A stepper motor hangs under an upright column and drives a cam shaft inside it. Design the part between them. The datum is the shaft's axis, with x toward the column's front.

Requirements:
- Motor below: NEMA 17, 42 mm square, turned 45° to the column. Four M3 threads on a 31 mm square, 4.5 deep; pilot 22 mm across and 2 high.
- Column above: its foot covers x from −9 to 14 and y from −12.5 to 12.5. M2.5 threads, 7 deep, at (10.5, 10), (−5.5, 10), (−5.5, −10) and (4.5, −10). Two 2 mm dowels at (0, ±10) stand 2.5 proud.
- A coupling 15 mm across, already on the motor's shaft, must pass up through the part when the motor is fitted.
- Plungers and clamps project over the motor hole at the front (x = 21.9), so no driver reaches it from above.
- Once the column is mounted, a base plate lies 0.5 mm above this part beside the column, so no screw head may stand up there.
- Motor torque up to 0.55 N m, on a shaking machine.
- 1,200 a year.

The motor has to be centred on the shaft, and the two sets of screws must not meet. I mill a 42 mm square of 6061 aluminium, 7 mm thick, with its corners cut by 3 mm.

The plate goes onto the column first, from below, on slip-fit dowel holes that place it. A recess of 22.1 mm, 2.2 mm deep, then centres the motor. Three of the column's four screws lie partly under that pilot, so the counterbores are 4.7 mm deep: 2.2 for the recess and 2.5 for the heads.

Turned by 45°, the motor's holes fall outside the column's foot. Three countersunk M3 go down into the motor from above. The fourth, at the front, is left out because no driver reaches it. With one corner empty, the screws' centre lies 7.3 mm behind the shaft: one screw is 14.6 mm from it and the two at the sides 23.1 mm. At 0.55 N m those two carry the most, 0.55 × 0.0231 / (0.0146² + 2 × 0.0231²) = 10 N each, which is little for an M3. A 15.5 mm bore clears the coupling.

The model, in FreeCAD:

```python
"""Motor plate, centred on the shaft, with z = 0 on the motor's face.

It is drawn square to the motor: its x lies 45 degrees anticlockwise from the brief's, seen from above.
COL_FOOT_SCREWS and COL_FOOT_DOWELS are measured from the column's front face, with the shaft at SHAFT_U."""

import math
import FreeCAD as App
import Part
from FreeCAD import Vector

CLEAR = {2: 2.4, 2.5: 2.9, 3: 3.4, 4: 4.5}  # ISO 273
SINK = {2: 4.2, 2.5: 5, 3: 6, 4: 7.6}  # counterbores
CSK_D = {2: 4.48, 3: 6.72}  # ISO 10642
MOTOR_W = 42
MOTOR_SQUARE = 31
MOTOR_PILOT = 22
MOTOR_HOLES = [(i * MOTOR_SQUARE / 2, j * MOTOR_SQUARE / 2) for i in (-1, 1) for j in (-1, 1)]
PIN_HOLE = 1.98
PIN_SLIP = 2.02
LOCATOR_L, LOCATOR_IN = 6, 3.5  # the 2 mm dowels that clock a joint, and their pressed length
SHAFT_U = -14
THREADER_SCREWS = [(x, y) for x, y in MOTOR_HOLES if x <= y]  # three: the fourth corner lies under the plungers, where no driver reaches
COUPLING_D = 15
COL_FOOT_SCREWS, COL_FOOT_DOWELS = [(-3.5, 10), (-19.5, 10), (-19.5, -10), (-9.5, -10)], [(SHAFT_U, -10), (SHAFT_U, 10)]
MOTOR_PLATE_T = 7
PZ = Vector(0, 0, 1)
MZ = Vector(0, 0, -1)


def polar(radius, angle, about=(0, 0)):
    return about[0] + radius * math.cos(math.radians(angle)), about[1] + radius * math.sin(math.radians(angle))


def turned(point, angle, about=(0, 0)):
    """A point of a frame that stands at about, turned by angle."""
    return polar(point[1], angle + 90, polar(point[0], angle, about))


def on(level, points):
    """Points of a face that lies at level on the z axis."""
    return [Vector(a, b, level) for a, b in points]


def drill(part, points, way, d, depth):
    """Holes into a face that looks toward way."""
    for p in points:
        part = part.cut(Part.makeCylinder(d / 2, depth, p, way * -1))
    return part


def counterbore(part, points, way, m, sink, depth):
    part = drill(part, points, way, SINK[m], sink)
    return drill(part, points, way, CLEAR[m], depth)


def cone(part, points, way, small, large):
    for p in points:
        part = part.cut(Part.makeCone(large / 2, small / 2, (large - small) / 2, p, way * -1))
    return part


def countersink(part, points, way, depth, m=3, under=0):
    """under: how far the head lies below the face."""
    part = drill(part, points, way, CLEAR[m], depth)
    return cone(part, points, way, CLEAR[m], CSK_D[m] + 2 * under)


def dowel_holes(part, points, way, tight):
    return drill(part, points, way, PIN_HOLE if tight else PIN_SLIP, (LOCATOR_IN if tight else LOCATOR_L - LOCATOR_IN) + 0.8)


def on_motor_plate(points):
    """Points of the column's foot, in the motor's frame."""
    return [turned((u - SHAFT_U, v), -45) for u, v in points]


plate = Part.makeBox(MOTOR_W, MOTOR_W, MOTOR_PLATE_T, Vector(-MOTOR_W / 2, -MOTOR_W / 2, 0))
plate = plate.makeChamfer(3, [e for e in plate.Edges if e.BoundBox.ZLength > MOTOR_PLATE_T / 2])
pilot = Part.makeCylinder((MOTOR_PILOT + 0.1) / 2, 2.2)
pilot.rotate(Vector(0, 0, 0), PZ, 75)  # puts the seam where a counterbore opens the wall
plate = plate.cut(pilot)
plate = drill(plate, [Vector(0, 0, 0)], MZ, COUPLING_D + 0.5, MOTOR_PLATE_T)
plate = countersink(plate, on(MOTOR_PLATE_T, THREADER_SCREWS), PZ, MOTOR_PLATE_T)
plate = counterbore(plate, on(0, on_motor_plate(COL_FOOT_SCREWS)), MZ, 2.5, 4.7, MOTOR_PLATE_T)
plate = dowel_holes(plate, on(MOTOR_PLATE_T, on_motor_plate(COL_FOOT_DOWELS)), PZ, tight=False)

result = plate
Part.show(result)
```
